The iron drive plate of a dry vacuum pump runs hot, next to a body at up to 110 °C, and needs a small fan on the pump's half of the coupling to move air over it at 1,725 rpm. Measured from the coupling's shoulder toward the plate, the fan's seat is a knurled hub 32 mm across, a groove for a 1.5 mm retaining ring begins at 6 mm, and the plate's own hub stands at 12.8 mm; the ring's ears reach 20.3 mm from the axis. Fan and coupling go in together through a 114.35 mm opening and then turn inside fixed arms 65 mm from the axis, in 3,000 pumps a year.

The opening sets the diameter: at 113 mm the fan passes with 0.7 mm to spare on each side. I mould it in glass-filled polyamide, which stands the heat from the plate and gives blades, disc and hub in one shot.

The hub is 6 mm long, so it fills the space between shoulder and retaining ring. Its bore is 31.8 mm, 0.2 under the knurl, which bites in and turns the fan. Ten flat radial blades are 10 mm high, leaving 2.8 mm to the plate's hub. They begin 23 mm from the axis, outside the ring's ears, and run out past an 80 mm disc.

Blades and hub all point one way with 1° of draft, so the mould opens straight without slides. Blades and disc are about 2.5 mm thick to cool evenly, and the roots have a 1.2 mm radius. Tip speed, π × 0.113 × 1,725 / 60 = 10 m/s, loads the blades little.

CAD program (build123d, mm):

```python
"""Drive fan."""

from math import radians, tan
from build123d import *

DRAFT = 1
SLOPE = tan(radians(DRAFT))
FLANGE_HUB_D = 32
BLADES = 10
FAN_WALL = 2.5
FAN_ROOT_R = 1.2
FAN_DISC_D = 80
FAN_GRIP = 0.2
DRIVE_FAN_D = 113
DRIVE_FAN_H = 10
DRIVE_FAN_HUB = 6
UP = (Align.CENTER, Align.CENTER, Align.MIN)


def paddle_fan(d, height, seat_d, hub_l):
    hub_r = seat_d / 2 + FAN_WALL + 0.5
    with BuildPart() as fan:
        with BuildSketch(), PolarLocations(d / 2, BLADES):
            Rectangle(d / 2 - hub_r - 4, FAN_WALL, align=(Align.MAX, Align.CENTER))
        extrude(amount=height, taper=DRAFT)
        for radius, high in ((FAN_DISC_D / 2, FAN_WALL), (hub_r, hub_l)):
            Cone(radius, radius - SLOPE * high, high, align=UP)
        disc = fan.faces().filter_by(Plane.XY).sort_by(Axis.Z)[1]
        roots = disc.edges().filter_by(lambda edge: edge.center().length < FAN_DISC_D / 2 - 1)  # of the blades and the hub
        rim_corners = fan.edges().filter_by_position(Axis.Z, 0.1, FAN_WALL - 0.1)
        fillet(roots + rim_corners, FAN_ROOT_R)
    return fan.part


with BuildPart() as fan:
    add(paddle_fan(DRIVE_FAN_D, DRIVE_FAN_H, FLANGE_HUB_D, DRIVE_FAN_HUB))
    Hole((FLANGE_HUB_D - FAN_GRIP) / 2)

result = fan.part
```
